A child switches this toy drone on by pressing the middle of its hub. The button passes that press to a tactile switch, and must protect the circuit board from a hard 30 N finger.

Heights are from the floor, positions from the hub's centre.
- Hub: top at 38.7, with an opening 13.8 square and R4.4 corners. The guide round it ends at 36.2.
- Switch: plunger 3.5 across, its top at 36.3. It needs 3.5 N, makes contact after 0.8 and bottoms at 1.3.
- Board: top face at 31.3. It is screwed from below to two hub posts, about 3.1 across, at x = ±10.3. The screw heads are 2.7 across.

The button goes in from below, before the board, and must not fall out or hold the switch down when tolerances add up. It should be easy to find by touch. We need 100,000 a year, as light as practical.

The 30 N has to reach the screws, not the middle of the board. So two eyes ride on the hub's posts and land on the board round its screws after 1.1 mm. That is 0.3 past contact and 0.2 before the switch bottoms. A push in the middle gives each eye at most 15 N; at the pad's edge one takes about 22 N.

The piece is moulded in PP, with a hollow cap 13.4 square, which leaves 0.2 mm of play all round. It stands 0.7 proud of the hub, and a raised pad adds 0.5 for the finger.

A flange 15 square traps it under the guide. The flange's top is at 35.9, so the button floats 0.3 mm and no stack of tolerances presses the switch.

A hollow stem 3.4 across stands on the plunger. The eyes' bores are 3.5, loose enough on the posts to slide and close enough to keep the button square.

The model, in CadQuery:

```python
"""Power button."""

from math import radians, tan
import cadquery as cq

WALL = 0.7  # the least that PP fills, for the sake of the flying mass
DRAFT, RIB_DRAFT = 1, 0.6
GAP = 0.1  # the moulder's tolerance
LEAD_IN = 0.4
BUTTON_W, BUTTON_R, BUTTON_TOP, BUTTON_T = 13.4, 4.2, 39.4, 0.8
BUTTON_PAD_W, BUTTON_PAD_H = 9.4, 0.5
GUIDE_Z, BUTTON_TRAVEL, BUTTON_STEM_D, EYE_D = 36.2, 1.1, 3.4, 3.5
BUTTON_FLOAT = 0.3  # over the flange, so that no stack of tolerances holds the switch down
FLANGE_TOP = GUIDE_Z - BUTTON_FLOAT
BOARD_T = 0.8
BOARD_Z = 30.5
BOARD_SCREWS = [(-10.3, 0), (10.3, 0)]
PLUNGER_H = 5
LEAN = tan(radians(DRAFT))


def post(d, root, tip, draft=RIB_DRAFT, at=(0, 0)):
    """A drafted boss or core pin, d across at its tip."""
    length = abs(tip - root)
    cone = cq.Solid.makeCone(d / 2 + length * tan(radians(draft)), d / 2, length, cq.Vector(*at, root), cq.Vector(0, 0, tip - root))
    return cq.Workplane(obj=cone)


def fin(x0, x1, thick, root, tip, draft=RIB_DRAFT):
    """A drafted rib along x, as thick as given at its tip."""
    more = abs(tip - root) * tan(radians(draft))
    return (
        cq.Workplane("XY", origin=((x0 + x1) / 2, 0, root))
        .rect(x1 - x0 + 2 * more, thick + 2 * more)
        .workplane(offset=tip - root)
        .rect(x1 - x0, thick)
        .loft(ruled=True)
    )


def rounded_square(w, r):
    return cq.Sketch().rect(w, w).vertices().fillet(r)


def drafted_block(inset, root, top):
    """The cap's outside, or its hollow when inset."""
    less = inset + (top - root) * LEAN
    return (
        cq.Workplane("XY", origin=(0, 0, root))
        .placeSketch(
            rounded_square(BUTTON_W - 2 * inset, BUTTON_R - inset),
            rounded_square(BUTTON_W - 2 * less, BUTTON_R - less).moved(cq.Location(cq.Vector(0, 0, top - root))),
        )
        .loft()
    )


BOARD_TOP = BOARD_Z + BOARD_T


def make_power_button():
    flange = FLANGE_TOP - BUTTON_T
    plunger_top, stop = BOARD_TOP + PLUNGER_H, BOARD_TOP + BUTTON_TRAVEL

    # flange under the hub's guide
    eye_w = EYE_D + 2 * WALL + GAP
    base = cq.Workplane("XY", origin=(0, 0, flange))
    button = base.placeSketch(rounded_square(BUTTON_W + 2 * BUTTON_T, BUTTON_R + BUTTON_T)).extrude(BUTTON_T)
    ears = cq.Workplane("XY", origin=(0, 0, flange)).slot2D(2 * BOARD_SCREWS[1][0] + eye_w, eye_w).extrude(BUTTON_T)
    button = button.union(ears)

    # cap, hollowed from below, and its raised pad
    button = button.union(drafted_block(0, flange, BUTTON_TOP)).faces(">Z").edges().fillet(0.5)
    button = button.cut(drafted_block(BUTTON_T, flange, BUTTON_TOP - BUTTON_T))
    pad = (
        cq.Workplane("XY", origin=(0, 0, BUTTON_TOP))
        .placeSketch(rounded_square(BUTTON_PAD_W, BUTTON_R - 1.5))
        .extrude(BUTTON_PAD_H)
    )
    button = button.union(pad).faces(">Z").edges().fillet(0.35)

    # hollow stem that stands on the switch's plunger
    button = button.union(post(BUTTON_STEM_D, BUTTON_TOP, plunger_top))
    button = button.cut(post(BUTTON_STEM_D - 2 * WALL - GAP, plunger_top - 1, BUTTON_TOP + BUTTON_PAD_H - BUTTON_T))

    # two eyes ride on the hub's posts and land on the board round its screws, so that a hard finger doesn't bend it
    eye = post(EYE_D + 2 * WALL, flange, stop, at=BOARD_SCREWS[1]).union(
        fin(BUTTON_W / 2 - BUTTON_T + GAP, BOARD_SCREWS[1][0] - EYE_D / 2, WALL, flange, stop + 1.2)
    )
    button = button.union(eye).union(eye.rotate((0, 0, 0), (0, 0, 1), 180))
    bores = (
        cq.Workplane("XY", origin=(0, 0, stop - 1))
        .pushPoints(BOARD_SCREWS)
        .circle(EYE_D / 2)
        .extrude(FLANGE_TOP + 1 - (stop - 1))
    )
    button = button.cut(bores)
    for screw in BOARD_SCREWS:
        button = button.cut(post(EYE_D - GAP, FLANGE_TOP + GAP, FLANGE_TOP - LEAD_IN, 30, at=screw))
    return button


result = make_power_button()
```
